Three openings of a fermenter vessel each hold a 12 mm round stem, two of them sensor probes and one a glass condenser, and we need 600 soft seals a year that close the gap, let the stems be pushed in and out by hand, and stand steam at 121 °C. Taking the mouth of the glass neck as zero, the neck is 18 mm in bore and 22 mm outside; a tightened screw cap has its inner face at +2.5 mm and a 17 mm hole up to +5 mm, the probes' own collars begin at +8 mm, and the condenser has a 13.2 mm bead from -19 mm that should catch under the seal. If the exhaust blocks, 1 bar in the vessel pushes each stem outward with 11 N.

A stem must slide easily while the cap is loose and hold against 11 N when it is tight. The cap can do the switching if the seal gives it something to squeeze. Silicone stands the steam and stretches over the condenser's bead; it is compression-moulded.

The bore is 11.6 mm along the upper 10.5 mm only and grips the 12 mm stem there. Below, it opens to 12.2 mm and does not rub. Gripping over the full 23 mm would more than double the friction.

Above the flange stands a collar that tapers from 18.1 to 17.2 mm. The cap's 17 mm hole wedges it inward onto the stem as the cap goes down.

The flange is moulded 3 mm thick and pressed into 2.5 mm, a squeeze of one sixth. Under it, a band about 5 mm long and 18.6 mm in diameter seals in the 18 mm neck. The rest is a guiding nose with a tapered tip. It ends at -18 mm, so the bead catches 1 mm below it.

The part in OpenSCAD (millimetres):

```openscad
// Probe stopper.

$fn = 96;

SEAL_BAND = 5.5;
SEAL = 2.5;

flange = 22;
bore = 18;
hole = 11.6;
relief = 12.2;

eps = 0.01;

module rod(d, start, end) {
    translate([0, 0, start])
        cylinder(d = d, h = end - start);
}

// drawn as moulded: a guiding nose, and a short sealing band larger than its seat
module body() {
    r = bore / 2;
    rotate_extrude()
        polygon([
            [0, -18], [r - 1, -18], [r + 0.03, -16],
            [r + 0.03, -SEAL_BAND - 1], [r + 0.3, -SEAL_BAND], [r + 0.3, -0.25],
            [flange / 2, -0.25], [flange / 2, SEAL + 0.25], [0, SEAL + 0.25]
        ]);
}

module collar() {
    translate([0, 0, SEAL])
        cylinder(r1 = 9.1, r2 = 8.6, h = SEAL);
}

module stopper() {
    difference() {
        union() {
            body();
            // a probe slides in easily, and is held when the cap wedges this collar onto it
            collar();
        }
        rod(hole, -18 - eps, 2 * SEAL + eps);
        rod(relief, -18 - eps, -SEAL_BAND);
    }
}

stopper();
```
